Design the swinging arm for a floor robot's right wheel: it holds motor and gears. Zero is the pivot axis at the motor's face, arm raised; mm.

- Motor, inboard: 24.4 across, 30.8 long; nose 6.2; M2 holes 8.5 above and below.
- Pivot bearing: 28.6 bore, 18.4 to 20.3 inboard.
- Gears 30.2 across, on 2 mm pins 18.6 and 37.2 back, starting 2 and 4.3 outboard. Axle 55.8 back, in a 4 x 8 x 8 bush inboard; collar 6.2.
- Cover, with the outer pivot: 9 outboard; holes for 2.2 mm screws 8 ahead, and 70.4 back, 14.6 up and down.
- Wheel: 70 across, 0.8 to 16.8 inboard, hollow to 57.8 across; hub ends 8.2 inboard. Load 18 N.
- Upper stop: 17.6 above the axle.
- Spring: 16 N backward, 26.3 up, 6.6 ahead, 7.5 outboard, through a slot 5.1 to 9.9 outboard, in a roof 18.3 to 20.2 up, that stops the arm after 28 degrees.
- Switch tip: 4.4 ahead, 17.6 down, 11.4 inboard; pressed 0.8 at full drop.

300,000 yearly.

Bearing seats, gear centres and a spring lever in one piece call for a stiff moulding: PA6-GF30.

- A tray with a 1.6 mm floor follows the gears and clears them by about 0.7 mm. Its 17.6 mm radius round the axle meets the upper stop.
- A sleeve, 28.6 mm outside at its root, holds the motor and is also the inner pivot, so no separate shaft is needed.
- The bush sits in a boss 12 mm across and 8 mm long, which reaches into the wheel's hollow. The wheel's load acts 8.8 mm inboard, just past the bush's end, so the axle bends little.
- The spring lever leans 14 degrees forward when raised and 14 back when dropped, which keeps its leverage even. Its tip thins to 3 mm for the roof slot. There the spring bends it with 16 x 8.8 / (3 x 4.05² / 6) = 17 MPa, low for this nylon. A notch keeps the hook in place.
- A rib under the sleeve presses the switch by about 1.4 mm at full drop.
- Pin seats are 1.98 mm, a light press.

The model, in build123d:

```python
"""Right gearbox: x runs back, y down, z outboard."""

from math import acos, pi
from build123d import *

DRAFT, DEEP_DRAFT = 1, 0.6
THIN = 1.6
PRESS = 0.06
PIN_SEAT = 1.98
CUT = Mode.SUBTRACT
SIDE = Plane.YZ
BIG, SMALL, TINY = 2.9, 2.2, 1.8
PILOT = {BIG: 2.3, SMALL: 1.75, TINY: 1.4}
BOSS = {BIG: 6.2, SMALL: 4.8, TINY: 4.4}
WHEEL_MODULE, PINION_TEETH, GEAR_TEETH = 0.6, 13, 49
STAGE = WHEEL_MODULE * (PINION_TEETH + GEAR_TEETH) / 2
ARM, GEAR_PINS = 3 * STAGE, [(STAGE, 0), (2 * STAGE, 0)]
ARM_X = 121.8
ARM_DROP = 28
GEAR_ZS = (2, 4.3, 7)
ARM_R = 17.6
NOSE_R = 12.5
ARM_SPLIT = 9
ARM_SCREWS = [(ARM + 14.6, 14.6), (ARM + 14.6, -14.6), (-8, 0)]
SLEEVE_D = 28.6
SLEEVE_L = 20.3
LEVER, LEVER_W, LEVER_LEAN = 29.5, 4.2, ARM_DROP / 2
DROP_FINGER = 19.6


def rect(x0, x1, y0, y1, r=0):
    with BuildSketch() as sketch:
        with Locations(((x0 + x1) / 2, (y0 + y1) / 2)):
            RectangleRounded(abs(x1 - x0), abs(y1 - y0), r) if r else Rectangle(abs(x1 - x0), abs(y1 - y0))
    return sketch.sketch


def discs(d, *spots):
    with BuildSketch() as sketch:
        with Locations(*spots or [(0, 0)]):
            Circle(d / 2)
    return sketch.sketch


def figure(*corners):
    """A polygon; a corner with a third number is rounded to that radius."""
    if sum(a[0] * b[1] - b[0] * a[1] for a, b in zip(corners, corners[1:] + corners[:1])) < 0:
        corners = corners[::-1]
    with BuildSketch() as sketch:
        Polygon(*[c[:2] for c in corners], align=None)
        for x, y, r in (c for c in corners if len(c) > 2):
            fillet(sketch.vertices().sort_by_distance((x, y, 0))[0], r)
    return sketch.sketch


def wrap(*circles):
    """The outline that a taut band takes round circles (x, y, r), given anticlockwise."""
    spans = []
    for a, b in zip(circles, circles[1:] + circles[:1]):
        way = Vector(b[0] - a[0], b[1] - a[1])
        out = way.normalized().rotate(Axis.Z, -acos((a[2] - b[2]) / way.length) * 180 / pi)
        spans.append((Vector(a[:2]) + out * a[2], Vector(b[:2]) + out * b[2]))
    with BuildSketch() as sketch:
        with BuildLine():
            for (p, q), (following, _) in zip(spans, spans[1:] + spans[:1]):
                Line(p, q)
                TangentArc(q, following, tangent=q - p)
        make_face()
    return sketch.sketch


def ear(spot, toward, r=2.8):
    """A lug for a screw, which reaches in toward a centre."""
    inward = (Vector(toward) - Vector(spot)).normalized() * 5
    return wrap((*spot, r), (spot[0] + inward.X, spot[1] + inward.Y, r))


def prism(outline, start, end, draft=0, on=Plane.XY):
    """An outline extruded from one level to another; it narrows by the draft as it goes."""
    with BuildPart() as feature:
        extrude(outline, abs(end - start), dir=(0, 0, 1), taper=draft)
        if end < start:
            mirror(about=Plane.XY, mode=Mode.REPLACE)
    return on.offset(start).location * feature.part


def pad(outline, start, end, draft=DRAFT, on=Plane.XY):
    add(prism(outline, start, end, draft, on))


def pocket(outline, start, end, draft=DRAFT, on=Plane.XY):
    add(prism(outline, start, end, draft, on), mode=CUT)


def holes(d, spots, start, end, on=Plane.XY):
    pocket(discs(d, *spots), start, end, 0, on)


def pilots(size, spots, mouth, end, on=Plane.XY):
    pocket(discs(PILOT[size] + 0.08, *spots), mouth, end, 0.5, on)


def arm_outline(inset):
    return wrap((0, 0, NOSE_R - inset), (STAGE, 0, ARM_R - inset), (ARM, 0, ARM_R - inset), (STAGE, 0, ARM_R - inset))


def lever_plan():
    return Rot(0, 0, LEVER_LEAN) * prism(rect(-LEVER_W / 2, LEVER_W / 2, NOSE_R - 1, LEVER), 0, ARM_SPLIT, DEEP_DRAFT)


def make_left_gearbox():
    """The suspension arm."""
    lean = Rot(0, 0, LEVER_LEAN)
    gusset = figure((0, 0), (SLEEVE_D / 2, 0), (SLEEVE_D / 2 + 4, ARM_SPLIT - 3), (LEVER + 1, ARM_SPLIT - 3), (LEVER + 1, ARM_SPLIT), (0, ARM_SPLIT))
    with BuildPart() as box:
        pad(arm_outline(0), 0, ARM_SPLIT, DEEP_DRAFT)
        pad(discs(SLEEVE_D), 0, THIN, 0)
        pad(discs(SLEEVE_D), 0, -SLEEVE_L, DEEP_DRAFT)
        for spot in ARM_SCREWS[:2]:
            pad(ear(spot, (ARM, 0)), 0, ARM_SPLIT, DEEP_DRAFT)
        add(lever_plan() & lean * prism(gusset, -LEVER_W, LEVER_W, 0, SIDE))
        pocket(lean * discs(2.4, (-LEVER_W / 2, LEVER - 2.4)), 0, ARM_SPLIT, 0)  # notch for the spring's hook
        pad(lean * rect(-1.35, 1.35, 1 - SLEEVE_D / 2, -DROP_FINGER), 0, THIN, 0)  # the finger that presses the drop switch
        pad(lean * rect(-1.35, 1.35, 1 - SLEEVE_D / 2, -DROP_FINGER), 0, 104 - ARM_X, DEEP_DRAFT)
        pocket(arm_outline(THIN + 0.1), ARM_SPLIT, THIN, DEEP_DRAFT)
        pocket(discs(25), -SLEEVE_L, 0, DEEP_DRAFT)
        pad(discs(12, (ARM, 0)), 0, -8)
        for spot, z in zip(GEAR_PINS, GEAR_ZS):
            pad(discs(5.2, spot), THIN, z - 0.2)
        pad(wrap((*ARM_SCREWS[2], BOSS[SMALL] / 2), (3 - NOSE_R, 0, 2.6)), THIN, ARM_SPLIT, DEEP_DRAFT)
        pilots(SMALL, ARM_SCREWS, ARM_SPLIT, THIN + 0.4)
        pad(discs(4, *GEAR_PINS), 0, -0.7, 0)
        holes(PIN_SEAT, GEAR_PINS, 0.1, ARM_SPLIT)
        holes(8 - PRESS, [(ARM, 0)], -8, 0)  # seat of the 4 x 8 x 8 bush
        holes(7, [(ARM, 0)], 0, THIN)
        holes(6.3, [(0, 0)], 0, THIN)
        holes(2.3, [(0, 8.5), (0, -8.5)], 0, THIN)
    return box.part


with BuildPart() as box:
    mirror(make_left_gearbox(), Plane.XZ)

result = box.part
```
